Design the hub that joins wheel, brake disc and half shaft at a driven wheel. Datum: the face the wheel bears on; distances run inboard from it.

- Wheel: centred on 62 mm, with four M12 studs on a 114.3 mm circle. The studs have 13 mm knurls and 18 mm heads.
- Disc: 62.3 mm bore, four M6 screws on a 79 mm circle, bearing at 33 mm.
- Shaft: 25 mm, with an 8 × 7 × 45 mm key. A spacer ends at 59 mm; an M16 flange nut, 35 mm across, bears at 7 mm and needs room for its socket.
- Keep clear of a caliper outside 73 mm radius, and of four 10 mm screw heads on a 66 mm circle that reach out to 55 mm.

Peak drive torque is 143 N m. Outdoor use, 60 a year.

Turned from C45, because every mating face is round and shares one axis. The 140 mm flange is 12 mm thick and stays 3 mm inside the caliper. Behind it the body is 94 mm across, which leaves the stud heads about 1 mm. Its inboard face takes the disc and four blind M6 threads, and a 62 mm spigot centres the disc.

The four stud holes are 12.8 mm, which gives the 13 mm knurls 0.2 mm to bite into. In 13 mm holes nothing would grip the studs, and they could turn while the wheel nuts are tightened.

The inboard nose is turned down to 48 mm over its last 10 mm, so that it passes inside the ring of screw heads by 4 mm. A 42 mm counterbore sinks the nut and admits its socket.

The bore is 52 mm long and holds the whole key. Peak torque puts 143 N m ÷ 12.5 mm = 11.4 kN on it; over 37 × 3 mm of flank that is about 103 MPa, which C45 bears.

The part in FreeCAD (millimetres):

```python
"""Rear hub. z = 0 is the face that the wheel bears on, and z points outboard; HUB_FACE and the names that end in _Y are distances from the vehicle's middle."""

import math
import FreeCAD as App
import Part
from FreeCAD import Vector

STUD_R = 57.15
PITCH = {3: 0.5, 4: 0.7, 5: 0.8, 6: 1, 8: 1.25, 10: 1.5, 12: 1.75, 16: 2}
HUB_FACE = 385
HUB_PILOT = 62
HUB_FLANGE = 12
DISC_Y = 348
DISC_T = 4
DISC_SCREW_R = 39.5
HUB_NOSE_Y = 326
HUB_NUT_Y = 378


def profile(*corners):
    """Half section of a round piece, as radius and z; a third number at a corner is its chamfer."""
    points = []
    for k, c in enumerate(corners):
        here = Vector(c[0], 0, c[1])
        if len(c) > 2:
            for j in (k - 1, k + 1):
                other = corners[j % len(corners)]
                way = (Vector(other[0], 0, other[1]) - here).normalize()
                points.append(here + way * c[2])
        else:
            points.append(here)
    return Part.Face(Part.makePolygon(points + points[:1]))


def turned(*corners):
    """The round piece about z that has this half section."""
    return profile(*corners).revolve(Vector(0, 0, 0), Vector(0, 0, 1), 360)


def block(x0, x1, y0, y1, z0, z1):
    return Part.makeBox(x1 - x0, y1 - y0, z1 - z0, Vector(x0, y0, z0))


def holes(d, spots, start=-2000, end=2000):
    return [Part.makeCylinder(d / 2, end - start, Vector(x, y, start)) for x, y in spots]


def tapped(d, depth, spots, z):
    """Blind metric holes up into the face at z, drilled two pitches past the thread."""
    core, floor = (d - PITCH[d]) / 2, depth + 2 * PITCH[d]
    tool = turned((0, 0), (d / 2, 0), (d / 2, depth), (core, depth), (core, floor), (0, floor + 0.6 * core))
    return [tool.translated(Vector(x, y, z)) for x, y in spots]


def circle(r, count, first=0):
    return [(r * math.cos(a), r * math.sin(a)) for a in (math.radians(first + 360 * k / count) for k in range(count))]


def hub_outside():
    """From the disc's seat to the pilot; z = 0 is the face that the wheel bears on."""
    step = DISC_Y + DISC_T - HUB_FACE
    return [(HUB_PILOT / 2, step), (47, step, 0.5), (47, -HUB_FLANGE), (70, -HUB_FLANGE, 1), (70, 0, 1), (HUB_PILOT / 2, 0), (HUB_PILOT / 2, 6, 1)]


def hub_holes():
    studs = holes(12.8, circle(STUD_R, 4))  # press fit for the studs' 13 mm knurls
    return studs + tapped(6, 10, circle(DISC_SCREW_R, 4, 45), DISC_Y + DISC_T - HUB_FACE)


nose, seat = HUB_NOSE_Y - HUB_FACE, HUB_NUT_Y - HUB_FACE
part = turned((24, nose, 0.5), (24, nose + 10), (HUB_PILOT / 2, nose + 10, 1), *hub_outside(), (21, 6, 0.5), (21, seat), (12.5, seat, 0.5), (12.5, nose, 0.5))
part = part.cut(block(0, 15.8, -4, 4, nose, seat))  # DIN 6885 keyway
part = part.cut(hub_holes())

result = part.removeSplitter()
Part.show(result)
```
